An imaging sonar on an underwater robot is tilted by hand up to 30 degrees either way and then clamped, and this part is what tilts. It hangs between two vertical plates whose inner faces are 182 mm apart, on M8 pivot screws, and is locked by M6 screws in curved slots 36 mm ahead of the pivot. Two clamp rings stand on it, 28 mm above the pivot, held from below by M6 screws 59 mm either side of the middle, 44 ahead of the pivot and 42 behind; with the sonar they weigh 3 kg, centred 94 mm above the pivot, and a hand may push there with 100 N. Twenty a year, in salt water.

A flat seat with two ears is a bent channel, so it is laser-cut from 4 mm 5052-H32, which bends without cracking and stands up to sea water, then bent with an inner radius of 4 and anodised.

The ears' outer faces are 182 mm apart, so they lie flat on the plates and the clamp screws work by friction. A 100 N push at 94 mm, plus the tilted weight, is about 10.8 N m. Over 36 mm and two sides that is 150 N a screw, which an M6 holds with under 1 kN of clamping.

The web is 118 mm long, from 60 ahead of the pivot to 58 behind, and so carries both rings on one face. The ears reach 14 mm below the pivot, which leaves 10.7 mm of metal under the clamp hole. Behind the pivot their lower edge slopes up, since nothing bolts there.

CAD program (CadQuery, mm):

```python
"""Sonar cradle. About the pivot; its ears point down."""

import math

import cadquery as cq

SIDES = (1, -1)
HOOP_X = 94
CHEEK_T = 6
CHEEK_IN = HOOP_X - CHEEK_T / 2
SONAR_CLAMP_R = 36
SHEET_T, BEND_R = 4, 4
CRADLE_TOP = 28
CRADLE_ENDS = (-60, 58)
RING_YS = (-44, 42)
RING_SCREWS = 118
METRIC = {3: (0.5, 2.5, 3.4, 6.5), 4: (0.7, 3.3, 4.5, 8), 5: (0.8, 4.2, 5.5, 9.5), 6: (1, 5, 6.6, 11),
          8: (1.25, 6.8, 9, 15), 10: (1.5, 8.5, 11, 18), 12: (1.5, 10.5, 13, 20), 16: (2, 14, 17, 26)}


def bent_section(plane, width, top):
    """The web and both bends of a sheet-metal channel whose legs point down, across X."""
    outer = BEND_R + SHEET_T
    x, z = width / 2 - outer, top - outer  # centre of the bend
    mid_out, mid_in = outer * math.sqrt(0.5), BEND_R * math.sqrt(0.5)
    return (
        plane.moveTo(-x - outer, z)
        .threePointArc((-x - mid_out, z + mid_out), (-x, top))
        .lineTo(x, top)
        .threePointArc((x + mid_out, z + mid_out), (x + outer, z))
        .lineTo(x + BEND_R, z)
        .threePointArc((x + mid_in, z + mid_in), (x, z + BEND_R))
        .lineTo(-x, z + BEND_R)
        .threePointArc((-x - mid_in, z + mid_in), (-x - BEND_R, z))
        .close()
    )


RING_BOLTS = [(s * RING_SCREWS / 2, y) for y in RING_YS for s in SIDES]

(front, back), root, ear = CRADLE_ENDS, CRADLE_TOP - BEND_R - SHEET_T, 14

web = bent_section(cq.Workplane("XZ", origin=(0, back, 0)), 2 * CHEEK_IN, CRADLE_TOP).extrude(back - front)

leg_profile = (
    cq.Sketch()
    .polygon([(front, root), (front, -ear), (ear, -ear), (back, root - 12), (back, root), (front, root)])
    .vertices("not >Y")
    .fillet(10)
    .reset()
    .push([(0, 0)])
    .circle(4.2, mode="s")
    .reset()
    .push([(-SONAR_CLAMP_R, 0)])
    .circle(METRIC[6][2] / 2, mode="s")
    .reset()
)
leg = cq.Workplane("YZ", origin=(CHEEK_IN - SHEET_T, 0, 0)).placeSketch(leg_profile).extrude(SHEET_T)

cradle = (
    web.union(leg)
    .union(leg.mirror("YZ"))
    .faces(">Z")
    .workplane(origin=(0, 0, CRADLE_TOP))
    .pushPoints(RING_BOLTS)
    .hole(METRIC[6][2], SHEET_T)
)

result = cradle
```
